Three stages of a toy's gear train each start from a ten-tooth pinion, module 0.5, 20°. One part must fit all three shafts.

Datum: the end of the 2 mm shaft, measured inward.
- On the motor: it drives a 48-tooth wheel at 14.87 mm centres, whose teeth lie 1.4 to 2.9 mm in. The motor's boss begins at 7.9 mm.
- On the two rods: it drives 58-tooth wheels at 17.20 mm centres, with teeth at 3.5 to 5.0 and 4.5 to 6.0 mm. The next piece begins at 7.0 mm at the nearest.
- The shafts are plain, without flat or knurl. The bench press has no depth gauge.
- Worst load: 10 N at the teeth and 0.026 N·m on the shaft. The motor's pinion turns at 13,000 rpm.
- The wheels slide into mesh sideways, by a pupil's hand.
- The mould has no slides; 150,000 a year.

Ten standard teeth would be undercut, so the profile is shifted by 0.5, which also helps to fill the long centre distances. Acetal carries the load: 10 N on a 1.5 mm wheel face gives about 10 / (1.5 × 0.5 × 0.35) = 38 MPa, against some 65.

The seat is a blind hole 7 mm deep. The shaft's end stops on its floor, so the press needs no depth gauge, and 7 mm just reaches the nearest neighbour. A 1 mm vent lets the air out.

Only the last 2 mm of the seat is tight, at 1.94 mm. Before it a 2.05 mm guide lines up the shaft. With a 3.9 mm root circle, the wall round the guide is still 0.9 mm.

The teeth are 10 mm long overall, and their ends are chamfered by 0.7 mm so that a wheel slides in. The sprue stands on the closed end.

CAD program (CadQuery, mm):

```python
"""Pinion. The seat's mouth lies on z = 0; the shaft's end, the brief's datum, lies at z = 7, and inward is toward -Z."""

import math
import cadquery as cq

lead_in = 0.3
module, pressure_angle = 0.5, 20
thinning, root_round = 0.03, 0.12  # backlash off each tooth, and the height of the rounded root
pinion_teeth = 10
pinion_shift = 0.5
pinion_d, pinion_root_d, pinion_l, pinion_chamfer = 6.4, 3.9, 10, 0.7
pinion_seat = 7  # the shaft's end stops on a floor this deep
tight_bore = 1.94  # pressed on a 2 mm rod
guide_bore = 2.05  # leads the rod to the tight land
land_l = 2  # the tight land, next to the seat's floor
vent_d = 1  # through the floor of a seat


def sin(angle):
    return math.sin(math.radians(angle))


def cos(angle):
    return math.cos(math.radians(angle))


def tan(angle):
    return math.tan(math.radians(angle))


def polar(r, angle):
    return r * cos(angle), r * sin(angle)


def teeth(count, shift, tip_d, root_d):
    """The outline of an involute spur gear, with a tooth on +X."""
    pitch_r = module * count / 2
    base_r = pitch_r * cos(pressure_angle)
    root_r, tip_r = root_d / 2, tip_d / 2
    thickness = module * (math.pi / 2 + 2 * shift * tan(pressure_angle)) - thinning

    def involute(r):
        angle = math.acos(min(base_r / r, 1))
        return math.tan(angle) - angle

    def half(r):
        return math.degrees(thickness / (2 * pitch_r) + involute(pitch_r) - involute(r))

    foot_r, step = root_r + root_round, 360 / count
    start_r = max(base_r, foot_r)
    flank = [start_r + (tip_r - start_r) * f for f in (0, 0.12, 0.35, 0.65, 1)]
    gear = cq.Workplane("XY").moveTo(*polar(foot_r, -half(foot_r)))
    for middle in [k * step for k in range(count)]:
        rise = [polar(r, middle - half(r)) for r in flank]
        fall = [polar(r, middle + half(r)) for r in reversed(flank)]
        if foot_r < base_r:
            gear = gear.lineTo(*rise[0])
        gear = (
            gear.spline(rise[1:], includeCurrent=True)
            .threePointArc(polar(tip_r, middle), fall[0])
            .spline(fall[1:], includeCurrent=True)
        )
        if foot_r < base_r:
            gear = gear.lineTo(*polar(foot_r, middle + half(foot_r)))
        gear = gear.threePointArc(polar(root_r, middle + step / 2), polar(foot_r, middle + step - half(foot_r)))
    return gear.close()


def turned(*corners):
    """A solid round Z, from the corners (r, z) of its half section."""
    return cq.Workplane("XZ").polyline(corners).close().revolve(360, (0, 0, 0), (0, 1, 0))


def relieved(depth):
    """The wall of a seat with its mouth on z = 0: a lead-in, a loose guide, and the tight land that ends at this depth."""
    guide, tight = guide_bore / 2, tight_bore / 2
    return (guide + lead_in, 0), (guide, lead_in), (guide, depth - land_l - lead_in), (tight, depth - land_l), (tight, depth)


pinion = teeth(pinion_teeth, pinion_shift, pinion_d, pinion_root_d).extrude(pinion_l)
for z, way in ((0, 1), (pinion_l, -1)):  # the teeth's ends are chamfered to slide into mesh
    inner, outer = pinion_d / 2 - pinion_chamfer, pinion_d / 2 + pinion_chamfer
    pinion = pinion.cut(turned((inner, z), (outer, z + 2 * way * pinion_chamfer), (outer, z)))
pinion = pinion.cut(turned((0, 0), *relieved(pinion_seat), (0, pinion_seat)))
pinion = pinion.cut(cq.Workplane("XY").circle(vent_d / 2).extrude(pinion_l))

result = pinion
```
